A toy dragon's head hangs between two neck links that rock and so snap its mouth. If a finger is in the way, the head must lift off its rest and press with no more than its own weight.

Datum: the pin axis, at the toy's middle. Each neck link has an eye with a 6.1 mm hole, from 25.3 to 31.3 to the side. A prong on each link points inward to 22.1; its front end is 4 behind the axis and 7.5 below. The head should rest against these prongs. With the mouth shut, the lower jaw's teeth, 25 mm wide over all, are 28 below the axis.

Two eye cups stand on top, each 26 across, with a stem 4 thick and 5 long that a child pushes in. Snout up to 90 ahead. The child springs the links apart to fit the head. 100,000 a year.

The head turns freely on its pins, and the snout's weight swings the cheeks back against the prongs. Nothing else holds it down, so a finger only has to lift it.

It is an ABS shell, open below, with 1.5 mm walls. It is 48 wide, so the cheek walls lie from 22.5 to 24, where the prongs reach them. Their rear edges are cut at 4 behind the axis to meet the prongs. The snout goes 78 ahead, and its longest fangs hang 20 down, clear of the lower teeth.

The snap pins are moulded on the sides, 5.8 thick with barbs 6.4 from the seat. The barbs point fore and aft and the slots are open up and down, so the mould needs no slides there.

The eye sockets are 35 apart, which keeps the 26 mm cups clear of each other. Each is a loose hole with three narrow flats that grip the stem, so a child can push it in.

The model, in build123d:

```python
"""Head. About its pins, snout toward -x."""

import math
from build123d import *

WALL = 1.5
DRAFT = 1
RIB_DRAFT = 0.7
PLAY = 0.2  # between faces that rub
LEAD_IN = 0.3
LINK_T = 4
EYE_HUB = 1.2
EYE_RING = 0.8
EYE_L = EYE_HUB + LINK_T + EYE_RING
PIN_D, PIN_SLOT, BARB, PIN_HEAD, PIN_FLATS = 5.8, 1.5, 0.45, 2.4, 4.6
PIN_LEG = EYE_L + 2 * PLAY
PIN_NECK_SLOT = (2.8, 3.5)
LINK_Y = 28.5  # middle of the neck links
PIN_SEAT_Y = LINK_Y - LINK_T / 2 - EYE_HUB - PLAY
PRONG_AT = (6.5, -7.5)
PRONG = (5, 2.4)
BOSS_D = 8.6
BOSS_DRAFT = 0.5
HEAD_W, SNOUT_X, CHEEK_X = 48, -54, 11
CROWN_Z, CROWN_W, SHOULDER_Z, BROW_Z, BROW_X, CHEEK_Z = 2.5, 38, -4, 6, (-7.5, -1.5), -9
SIDE_TEETH = [(-5.5, -7.5), (-10, -14), (-14, -7), (-18.5, -14.5), (-22.5, -7.3), (-27, -15), (-30.5, -7.6), (-35, -15.3), (-39, -8), (-44.5, -17.5), (-49.5, -8.5), (SNOUT_X, -18)]  # gums and tips in turn
FANG_GUMS, FANG_TIPS = [(13, -8.5), (50, -8.3), (90, -8)], [(30, -19), (69, -21)]  # degrees round the snout, height
CHEEK_EDGE_Z, HEAD_LOW, TOOTH_R, BROW_R, CREASE_R = 0, -24, 0.6, 2.4, 2.5
RIDGES_X, RIDGE_L, NOSTRIL = (-15, -25, -35), 29, (-51.5, 9)
EYE_AT = (5.5, 17.5)
STEM_D = 4
STEM_L = 5
PRESS = 0.06
STEM_GRIP_L = 3
LOW, HIGH = (Align.CENTER, Align.CENTER, Align.MIN), (Align.CENTER, Align.CENTER, Align.MAX)


def polar(centre, radius, angle):
    return centre[0] + radius * math.cos(math.radians(angle)), centre[1] + radius * math.sin(math.radians(angle))


def slope(angle):
    return math.tan(math.radians(angle))


def up(z):
    return Plane.XY.offset(z)


def span(x0, x1, width, radius=0):
    """A rectangle from x0 to x1, centred across."""
    with BuildSketch() as outline:
        with Locations(((x0 + x1) / 2, 0)):
            RectangleRounded(x1 - x0, width, radius) if radius else Rectangle(x1 - x0, width)
    return outline.sketch


def tongue(centre, end, width):
    """An outline that is round about centre at its front and square at end."""
    with BuildSketch() as outline:
        with BuildLine():
            Polyline((centre, -width / 2), (end, -width / 2), (end, width / 2), (centre, width / 2))
            ThreePointArc((centre, width / 2), (centre - width / 2, 0), (centre, -width / 2))
        make_face()
    return outline.sketch


def drafted(outline, z0, z1, draft=DRAFT):
    """The outline raised or sunk from z0 to z1, narrowing on the way."""
    prism = Solid.extrude(Pos(0, 0, z0) * outline.face(), Vector(0, 0, z1 - z0))
    return prism.draft(prism.faces().sort_by(Axis.Z)[1:-1], Plane((0, 0, z0), z_dir=(0, 0, z1 - z0)), draft)


def rib(x, y, length, width, z0, z1, draft=RIB_DRAFT):
    """A rib that grows from z0 and has its sizes at its tip, z1."""
    grow = 2 * abs(z1 - z0) * slope(draft)
    return Pos(x, y) * drafted(span(-(length + grow) / 2, (length + grow) / 2, width + grow), z0, z1, draft)


def post(x, y, diameter, z0, z1, draft=RIB_DRAFT):
    """A round boss or core pin that grows from z0 and has its diameter at its tip, z1."""
    plane = Plane((x, y, z0), z_dir=(0, 0, z1 - z0))
    return Solid.make_cone(diameter / 2 + abs(z1 - z0) * slope(draft), diameter / 2, abs(z1 - z0), plane)


def pin_head(grip):
    """The pin's own circle, set off to +x and -x to make two barbs with a rounded lead-in."""
    r, tip = PIN_D / 2, grip + PIN_HEAD
    with BuildPart() as head:
        for x in (-BARB, BARB):
            with BuildSketch(Plane.XZ):
                with BuildLine():
                    Polyline((x + r - 0.9, tip), (x, tip), (x, grip), (x + r, grip), (x + r, grip + 0.4))
                    TangentArc((x + r, grip + 0.4), (x + r - 0.9, tip), tangent=(0, 1))
                make_face()
            revolve(axis=Axis((x, 0, 0), (0, 0, 1)))
    return head.part


def snap_pin(grip):
    """A split pin along z, whose barbs begin grip above its root. Its legs are as long as an eye, which so bears at their root."""
    tip, root = grip + PIN_HEAD, grip - PIN_LEG + 0.05
    half = [(PIN_NECK_SLOT[0] / 2, root), (PIN_NECK_SLOT[1] / 2, grip - 0.3), (PIN_SLOT / 2, grip + 0.5), (PIN_SLOT / 2, tip + 1)]
    with BuildPart() as pin:
        add(pin_head(grip))
        Box(2 * PIN_D, PIN_FLATS, 2 * tip, mode=Mode.INTERSECT)
        Cylinder(PIN_D / 2, grip, align=LOW)
        with BuildSketch(Plane.XZ) as slot:
            Polygon(*half, *[(-x, z) for x, z in half[::-1]], align=None)
            fillet(slot.vertices().filter_by_position(Axis.Y, root - 1, grip), 0.7)
        extrude(amount=PIN_D, both=True, mode=Mode.SUBTRACT)
    return pin.part


def both_sides(solid):
    return [solid, solid.mirror(Plane.XZ)]


def head_form(inset=0):
    """The head before its teeth are cut, or with inset the room inside it."""
    shoulder, crown, width = SHOULDER_Z - 0.4 * inset, CROWN_Z - inset, HEAD_W - 2 * inset
    lean = (HEAD_W - CROWN_W) / 2 / (CROWN_Z - SHOULDER_Z)
    flanks = drafted(tongue(SNOUT_X, CHEEK_X + 0.5 - inset, width + 2 * (shoulder - HEAD_LOW) * slope(DRAFT)), HEAD_LOW, BROW_Z + 1)
    with BuildPart() as snout:
        add(drafted(tongue(SNOUT_X, CHEEK_X + 16, width + 2 * lean * (shoulder - HEAD_LOW)), HEAD_LOW, crown, math.degrees(math.atan(lean))))
        add(flanks, mode=Mode.INTERSECT)
        creases = snout.edges().filter_by(lambda edge: edge.bounding_box().size.Z < 0.01 and edge.center().X < 0 and edge.center().Z > HEAD_LOW + 1)
        fillet(creases, CREASE_R - inset)
    with BuildPart() as form:
        with BuildSketch(Plane.XZ):
            Polygon((BROW_X[0] + inset, HEAD_LOW), (CHEEK_X + 5, HEAD_LOW), (CHEEK_X + 5, BROW_Z - inset), (BROW_X[1] + 0.6 * inset, BROW_Z - inset), (BROW_X[0] + inset, SHOULDER_Z - 2), align=None)
        extrude(amount=HEAD_W, both=True)
        add(flanks, mode=Mode.INTERSECT)
        fillet(form.faces().sort_by(Axis.Z)[-1].edges(), BROW_R - inset)
        add(snout.part)
    return form.part


def flank_end(gum, tip, z):
    """Where a tooth's flank, drawn on past its tip, reaches z."""
    return gum[0] + (tip[0] - gum[0]) * (z - gum[1]) / (tip[1] - gum[1]), z


def fang_gap(gum, before, after):
    """The air between two fangs; each point is an angle round the snout and a height."""
    radius = HEAD_W / 2
    ends = [flank_end((0, gum[1]), (radius * math.sin(math.radians(gum[0] - a)), z), HEAD_LOW - 1) for a, z in (before, after)]
    with BuildPart() as gap:
        with BuildSketch(Plane(polar((SNOUT_X, 0), radius - 7, -90 - gum[0]), x_dir=polar((0, 0), 1, -gum[0]), z_dir=polar((0, 0), 1, -90 - gum[0]))) as outline:
            Polygon(ends[0], (0, gum[1]), ends[1], align=None)
            fillet(outline.vertices().sort_by(Axis.Y)[-1], TOOTH_R)
        extrude(amount=9)
    return gap.part


def eye_socket():
    """A loose hole, in whose lower part three narrow flats grip the eye's stem."""
    r, grip = (STEM_D + PLAY / 2) / 2, (STEM_D - PRESS) / 2
    with BuildPart() as hole:
        add(post(0, 0, 2 * r, STEM_L, 0, BOSS_DRAFT))
        with Locations((0, 0, STEM_L)):
            Cone(r, r + LEAD_IN, LEAD_IN, align=HIGH)
        for turn in (0, 120, 240):
            with BuildSketch(Plane.XZ.rotated((0, 0, turn))):
                Polygon((grip, 0), (r + 0.2, 0), (r + 0.2, STEM_GRIP_L + 1), (grip, STEM_GRIP_L), align=None)
            extrude(amount=r, both=True, mode=Mode.SUBTRACT)
    return hole.part


radius, lug = HEAD_W / 2, PRONG_AT[0] - PRONG[0] / 2
with BuildPart() as head:
    add(head_form())
    add(both_sides(rib(0, radius - 0.3, 2 * lug - 0.4, 1.1, 0, CHEEK_Z - 1)))  # pads under the pins
    add(head_form(WALL), mode=Mode.SUBTRACT)
    # side teeth, and the cheeks that rest against the prongs
    edge = [(CHEEK_X + 2, CHEEK_EDGE_Z), (lug + 0.08, CHEEK_EDGE_Z), (lug - 0.02, CHEEK_Z), (-2, CHEEK_Z), *SIDE_TEETH[:-1], flank_end(*SIDE_TEETH[-2:], HEAD_LOW - 1)]
    with BuildSketch(Plane.XZ) as air:
        Polygon(*edge, (CHEEK_X + 2, HEAD_LOW - 1), align=None)
        fillet(air.vertices().filter_by_position(Axis.X, SNOUT_X, -3).filter_by_position(Axis.Y, HEAD_LOW, 0), TOOTH_R)
    extrude(amount=HEAD_W, both=True, mode=Mode.SUBTRACT)
    # fangs round the snout; their tips are blunt
    tips = [(0, SIDE_TEETH[-1][1]), *FANG_TIPS, (180 - FANG_TIPS[-1][0], FANG_TIPS[-1][1])]
    gaps = [fang_gap(*points) for points in zip(FANG_GUMS, tips, tips[1:])]
    gaps += [Pos(SNOUT_X) * Rot(0, 0, -a) * rib(0, -radius, 4, 8, HEAD_LOW - 1, z + 0.8) for a, z in tips[:-1]]
    add(gaps, mode=Mode.SUBTRACT)
    add([gap.mirror(Plane.XZ) for gap in gaps if gap.center().Y < -1], mode=Mode.SUBTRACT)
    # ridges and nostrils
    for x in RIDGES_X:
        with BuildSketch(up(CROWN_Z)):
            with Locations((x, 0)):
                SlotOverall(RIDGE_L, 2.4, rotation=90)
        extrude(amount=0.9, taper=35)
    for side in (-1, 1):
        with Locations((NOSTRIL[0], side * NOSTRIL[1], CROWN_Z)):
            Cone(2.3, 1.1, 1.1, align=LOW)
        # socket of an eye, snap pin
        add(post(EYE_AT[0], side * EYE_AT[1], STEM_D + 2.4, BROW_Z - WALL, BROW_Z - STEM_L))
        with Locations((EYE_AT[0], side * EYE_AT[1], BROW_Z - STEM_L)):
            add(eye_socket(), mode=Mode.SUBTRACT)
        with Locations(Plane((0, side * PIN_SEAT_Y, 0), x_dir=(1, 0, 0), z_dir=(0, side, 0))):
            Cylinder(BOSS_D / 2 - 0.5, PIN_SEAT_Y - radius + 1, align=HIGH)
            add(snap_pin(PIN_LEG))

result = head.part
```
